One sheet of the stator stack in a ten-pole, 3000 rpm servo motor with twelve tooth coils. 700,000 a year; a finished stack is 70 mm long.

- Datum: motor axis. Teeth stand at 15° and every 30° from there.
- Housing: aluminium, bore 90 H6, up to 105 °C. It must hold the stack by grip alone against 22.8 Nm. Keyway on +X, 5 mm wide, to radius 45.8.
- Rotor: 48.8 mm across; the gap's peak field is about 0.95 T, with 0.65 mWb a pole.
- Coils: 0.74 mm wire, laid by a needle through the slot's mouth. They fill radius 29 to 39.2, up to 8.3 mm from the tooth's centre line, over a 0.25 mm liner.
- End caps: one 1.8 mm peg on each tooth's centre line, at radius 41.4.
- The sheets are joined by welds down the outside, which must not touch the bore.

At 3000 rpm five pole pairs reverse the field at 250 Hz, so the iron must be thin and insulated. I stamp 0.5 mm M400-50A in a progressive die.

The outside is 90.18 mm, 0.18 mm over the housing's bore, because hot aluminium gives up 0.084 mm over 85 K. The key only sets the angle and must be loose in its way, so it is 4.8 mm wide. On a plain rim that isn't enough: the 0.25 mm rounding at its foot is wider than the 0.1 mm gap at each side, and would rise about 0.04 mm under the keyway's edges, on top of the shrink fit. So the rim has a notch at each side of the key, 1 mm wide and 0.4 mm deep; the rounding ends 0.18 mm below the rim, clear of the edges wherever the key lies in its way, and the yoke there is still 5.4 mm deep.

Teeth are 7 mm wide. Nearly a whole pole's flux can pass through one tooth: 0.65 mWb over 7 × 70 mm is 1.3 T, which leaves the rest for the coils' own field. The yoke, at least 5.3 mm deep, carries half a pole's flux at about 0.9 T.

The 50 mm bore leaves 0.6 mm round the rotor. Slots open 2.6 mm for the needle, and their corners are rounded 0.5 mm. Twelve 2 mm holes take the cap pegs, and four grooves in the rim keep the welds below the surface.

The part in CadQuery (millimetres):

```python
"""Stator lamination."""

import math
import cadquery as cq

SHEET = 0.5
STATOR_SEAT = 90
STATOR_BORE = 50
STATOR_TIGHT = 0.18  # a shrink fit, which still grips when the hot housing has outgrown the stack
STATOR_D = STATOR_SEAT + STATOR_TIGHT
KEY_W = 4.8
KEY_TIP = 45.65
KEY_R = 0.25
KEY_FOOT = 44.6  # floor of the notches beside the key, which keep the rounding at its foot below the rim
KEY_NOTCH_W = 1
TEETH, TOOTH_W, SHOE, YOKE, SLOT_OPEN, SLOT_R = 12, 7, 26.6, 39.6, 2.6, 0.5
HALF_PITCH = 180 / TEETH
PEG_R = 41.4
PEG_HOLE = 2
WELD_GROOVE_D = 2.4


def slope(angle):
    return math.tan(math.radians(angle))


def beside_tooth(*points):
    """Points along and across a tooth, as they lie in the slot on +X beside it."""
    c, s = math.cos(math.radians(HALF_PITCH)), math.sin(math.radians(HALF_PITCH))
    return [(x * c + y * s, y * c - x * s) for x, y in points]


def slot_outline():
    """The corners of the slot on +X, with its opening into the bore."""
    tip = SHOE * slope(HALF_PITCH) - SLOT_OPEN / 2 / math.cos(math.radians(HALF_PITCH))
    half = [(STATOR_BORE / 2 - 1.5, -SLOT_OPEN / 2), *beside_tooth((SHOE, tip), (SHOE, TOOTH_W / 2), (YOKE, TOOTH_W / 2))]
    return half + [(x, -y) for x, y in half[::-1]]


# The welds in the four grooves are left out
slot = cq.Workplane("XY").polyline(slot_outline()).close().extrude(SHEET).edges("|Z").fillet(SLOT_R)
slots = cq.Workplane("XY").polarArray(0, 0, 360, TEETH).eachpoint(lambda loc: slot.val().moved(loc))

notches = cq.Workplane("XY", origin=(KEY_FOOT, 0, 0)).box(
    KEY_TIP - KEY_FOOT, KEY_W + 2 * KEY_NOTCH_W, SHEET, centered=(False, True, False)
)
key = cq.Workplane("XY").box(KEY_TIP, KEY_W, SHEET, centered=(False, True, False))

blank = cq.Workplane("XY").circle(STATOR_D / 2).extrude(SHEET).cut(notches).union(key)
# All corners of key and notches but the two on the rim
blank = (
    blank.edges("|Z")
    .filter(lambda e: abs(math.hypot(e.Center().x, e.Center().y) - STATOR_D / 2) > 0.01)
    .fillet(KEY_R)
)

lamination = (
    blank.pushPoints([(0, 0)])
    .circle(STATOR_BORE / 2)
    .cutBlind(SHEET)
    .cut(slots)
    .polarArray(PEG_R, HALF_PITCH, 360, TEETH)
    .circle(PEG_HOLE / 2)
    .cutBlind(SHEET)
    .polarArray(STATOR_D / 2, 45, 360, 4)
    .circle(WELD_GROOVE_D / 2)
    .cutBlind(SHEET)
)

result = lamination
```
